Design the flexible seal between a standing steel washer and a turning bearing ring. Heights are from the washer's inner face, positive outward.

1. Washer: 0.38 mm thick, 47 mm bore, flat to 52 mm diameter; the seal is carried by this edge.
2. Turning ring: a ground land 39.7 mm across, at up to 6,300 r/min.
3. Outside, a flinger turns at 1.9 mm, and at 2.5 mm within 47 mm diameter. Inside, the ball cage passes at -0.7 mm.
4. Dust and splashed water stay out, and lithium grease stays in. During regreasing, spent grease must escape outward at about 0.1 bar.
5. Friction must be low, since its heat stays in the bearing.
6. Temperature: -20 to 120 °C.
7. 100,000 a year, two per bearing.

The rubber is hydrogenated nitrile (HNBR), which suits mineral-oil grease and lasts to about 150 °C. Plain nitrile suits the same grease, but 100 °C is about its lasting limit, 20 °C short of the 120 °C asked: it would harden there and stop sealing. HNBR costs several times as much, but a lip takes only about 1 g. The rubber is moulded straight onto the washer, with a heel out to 51 mm bonded to the steel's outer face.

The lip leans outward at 45°. Pressure from inside lifts it and lets old grease go, while splash from outside presses it down.

To keep friction low, the lip bends and is not squeezed. It is 2.3 mm long and 0.8 mm thick, on a free web that thins from 1.3 mm at the washer to 0.8 mm. It is moulded to 39.0 mm, an overlap of 0.35 mm a side on the land. Shrinkage of the web takes about 0.1 mm of that. The force left is estimated at 3 N, still to be tested. At 6,300 r/min the land passes the lip at about 13 m/s; with an assumed friction coefficient of 0.3, each lip then makes some 12 W, so the test must also run at that speed and measure the heat. The tip ends in a 0.4 mm flat, not a feather edge. As moulded, the rubber reaches 1.9 mm at its highest, about 0.6 mm below the flinger there.

The part in OpenSCAD (millimetres):

```openscad
// Seal lip. Hydrogenated nitrile rubber (HNBR), for 120 °C, on the washer's inner edge: a free web, and a lip that leans outward on the inner ring, so that spent grease lifts it.

$fn = 180;

LAND_D = 39.7;
WASHER_T = 0.38;
WASHER_BORE = 47;
HEEL_D = 51;  // rubber bonded to the washer
HEEL_H = 1.3;
LIP_L = 2.3;
LIP_ANGLE = 45;
LIP_T = 0.8;
LIP_TIP = 0.4;
LIP_GRIP = 0.35;  // the free web's shrinkage takes 0.1 of the grip; it then presses with about 3 N

bore = WASHER_BORE / 2;
heel = HEEL_D / 2;
along = [cos(LIP_ANGLE), -sin(LIP_ANGLE)];
across = [sin(LIP_ANGLE), cos(LIP_ANGLE)];
tip = [LAND_D / 2 - LIP_GRIP, -LIP_L * along.y];
root = tip + along * LIP_L;
knee = root + [tan(LIP_ANGLE / 2), 1] * LIP_T;

rotate_extrude()
    polygon([
        tip, root, [bore, 0], [bore, WASHER_T], [heel, WASHER_T], [heel, HEEL_H], [bore, HEEL_H], knee,
        tip + along * (LIP_T - LIP_TIP) + across * LIP_T, tip + across * LIP_TIP
    ]);
```
